A see-saw lever passes a micrometer's movement on to a tilting probe mount, reduced about three times. It lies along the flat side of an arm. Datum: the pivot's axis at that side; distances along the arm, outward and up.

The pivot is a 5 mm pin standing 15.5 mm out, with a 0.5 mm washer against the arm. A bronze bush runs on it: 6.5 mm body, 12.2 mm long, with an 8.5 x 1 mm flange toward the arm. Disc springs 10 mm across and a flanged screw close the pin's end.

Behind, 65 mm from the pivot, an 8 x 8 mm foot reaches in under the micrometer; it takes an M3 screw, 2.35 mm below the axis. Ahead, at 20.6 mm and 1.65 mm below the axis, a 5 x 24 mm hardened pin must reach 11.7 mm inside the arm's side to lift the mount.

The pin carries up to 76 N, the foot 27 N. Clean-room air; 300 a year.

The positions give arms of 65 and 20.6 mm, a ratio of 3.15. I mill the lever from 6061-T6, 12.7 mm high and up to 17 mm wide, and hard anodise it.

Bending is worst at the pivot: 27 × 65 = 1,755 N mm from the foot, against 76 × 20.6 = 1,570 N mm from the pin. Even if the 10.4 mm counterbore ran right through, the stress there would be below 9 MPa. The width comes from the pivot, since bush, springs and screw head all sit inside it. Behind the pivot the bending falls away, and the lever tapers to 6 mm at its tail.

The bush is pressed in. Its flange sits in a 0.9 mm pocket, so bronze and not aluminium meets the washer. The hardened pin is pressed 10 mm deep and stands out 14 mm, enough to pass the contact point.

The foot sits in a rebate 1.5 mm deep, which keeps it from turning on its single M3 screw. That screw's head is sunk from outside.

The model, in CadQuery:

```python
"""Lever. The origin is on the arm's side, 74 mm behind the pivot's axis and 6.35 mm below it; x runs along the arm, y outward, z up."""

import cadquery as cq

LEAD_IN = 0.3  # chamfer at the mouth of the bush's bore
WASHER_T = 0.5
BUSH_FLANGE_T = 1
BUSH_PROUD = 0.1  # of the aluminium round it, so that the thrust is taken on bronze
FLANGE_T = 9.5
FLANGE_W = 63.5
ARM_L = 97.3
WEB_T = 12.7
LEFT_SWEEP = 22
MICROMETER_AT = 9
LEVER_W, LEVER_TAIL_W, LEVER_TAIL, LEVER_KNEE, LEVER_NOSE, LEVER_CORNER = 17, 6, 3, 40, 100, 7
LEVER_PIVOT = 74  # arms of 3.15 to 1: the micrometer pushes with 16 N, and with 27 N at the range's end against the pull of the probe's cable
FOOT_W = 8
FOOT_H = 8
FOOT_REBATE = 1.5
FOOT_GRIP = 2.8
PIN_ROOM = 1
NOSE_PIN_DEPTH = 10
PIVOT_D, PIVOT_HOLE = 5, 4.98  # hardened dowels in reamed holes: the pivot pin in the arm, and the pin in the lever's nose
PIVOT_L, PIVOT_DEPTH = 24, 8.5
PIVOT_ROOM = 10.4
PIVOT_SPRING_ROOM = 1.8
PIVOT_BUSH_D = 6.5
PIVOT_FLANGE_ROOM = 8.8
PIVOT_END, PIVOT_GAP, PIVOT_BUSH_SEAT = PIVOT_L - PIVOT_DEPTH, WASHER_T + BUSH_PROUD, WASHER_T + BUSH_FLANGE_T  # out from the arm
PIVOT_BUSH_END = PIVOT_END - PIVOT_SPRING_ROOM
PIVOT_FLOOR = PIVOT_BUSH_END - BUSH_PROUD
ROLL_AXIS = (39.9, 6)  # on the arm's end face
MOUNT_TOP = WEB_T - ROLL_AXIS[1]
CONTACT_AT = (4.3, 16.5)
CONTACT_SCREW_L = 5.5
SCREWS = {2: (0.4, 2.4, 4.2, 3.8, 1.5), 2.5: (0.45, 2.9, 5, 4.5, 2), 3: (0.5, 3.4, 6, 5.5, 2.5), 4: (0.7, 4.5, 7.5, 7, 3)}

LEFT_EDGE = cq.Location((FLANGE_T, FLANGE_W / 2, 0), (0, 0, 1), LEFT_SWEEP)  # on the arm; the lever's frame
MOUNT_SEAT = cq.Location((ARM_L, *ROLL_AXIS))  # on the arm
FOOT = (MICROMETER_AT, PIVOT_GAP + FOOT_REBATE, 0)
FOOT_SCREW = (FOOT[0], FOOT[1] + FOOT_GRIP, FOOT_H / 2)
LEVER_AXLE = (LEVER_PIVOT, 0, WEB_T / 2)
CONTACT_TIP = (LEFT_EDGE.inverse * MOUNT_SEAT * cq.Location((*CONTACT_AT, MOUNT_TOP - CONTACT_SCREW_L))).toTuple()[0]
NOSE_PIN = (CONTACT_TIP[0], PIVOT_GAP, CONTACT_TIP[2] - PIVOT_D / 2)


def turned(origin, profile):
    """A round tool along y through origin, from its (radius, y) profile."""
    return cq.Workplane("XY", origin=origin).polyline(profile).close().revolve(360, (0, 0, 0), (0, 1, 0))


def drill(place, d, depth):
    return turned(place, [(0, 0), (d / 2, 0), (d / 2, depth), (0, depth + 0.3 * d)])


def counterbore(seat, d, above, below):
    """Room for a cap screw whose head bears at seat."""
    clearance, head = SCREWS[d][1] / 2, SCREWS[d][2] / 2
    return turned(seat, [(0, -below), (clearance, -below), (clearance, 0), (head, 0), (head, above), (0, above)])


LEVER_SIDE = PIVOT_GAP + LEVER_W
LEVER_OUTLINE = [(LEVER_TAIL, PIVOT_GAP), (LEVER_NOSE, PIVOT_GAP), (LEVER_NOSE, LEVER_SIDE - LEVER_CORNER), (LEVER_NOSE - LEVER_CORNER, LEVER_SIDE),
                 (LEVER_KNEE, LEVER_SIDE), (LEVER_TAIL, PIVOT_GAP + LEVER_TAIL_W)]


def pivot_bush_seat(axle, outer_face):
    """The bore of a pivot's bush, with room for its flange on the arm's side, and for springs and screw head outside."""
    return turned(axle, [
        (0, PIVOT_BUSH_SEAT - BUSH_FLANGE_T),
        (PIVOT_FLANGE_ROOM / 2, PIVOT_BUSH_SEAT - BUSH_FLANGE_T),
        (PIVOT_FLANGE_ROOM / 2, PIVOT_BUSH_SEAT),
        (PIVOT_BUSH_D / 2 + LEAD_IN, PIVOT_BUSH_SEAT),
        (PIVOT_BUSH_D / 2, PIVOT_BUSH_SEAT + LEAD_IN),
        (PIVOT_BUSH_D / 2, PIVOT_FLOOR),
        (PIVOT_ROOM / 2, PIVOT_FLOOR),
        (PIVOT_ROOM / 2, outer_face),
        (0, outer_face),
    ])


rebate_slot = (
    cq.Workplane("XY", origin=(FOOT[0] - FOOT_W / 2, FOOT[1] - FOOT_W / 2, 0))
    .slot2D(3 * FOOT_W + 1, FOOT_W)
    .extrude(FOOT_H)
)

lever = (
    cq.Workplane("XY")
    .polyline(LEVER_OUTLINE)
    .close()
    .extrude(WEB_T)
    .cut(rebate_slot)
    .cut(counterbore(FOOT_SCREW, 3, LEVER_W, FOOT_GRIP))
    .cut(pivot_bush_seat(LEVER_AXLE, LEVER_SIDE))
    .cut(drill(NOSE_PIN, PIVOT_HOLE, NOSE_PIN_DEPTH + PIN_ROOM))
)

result = lever
```
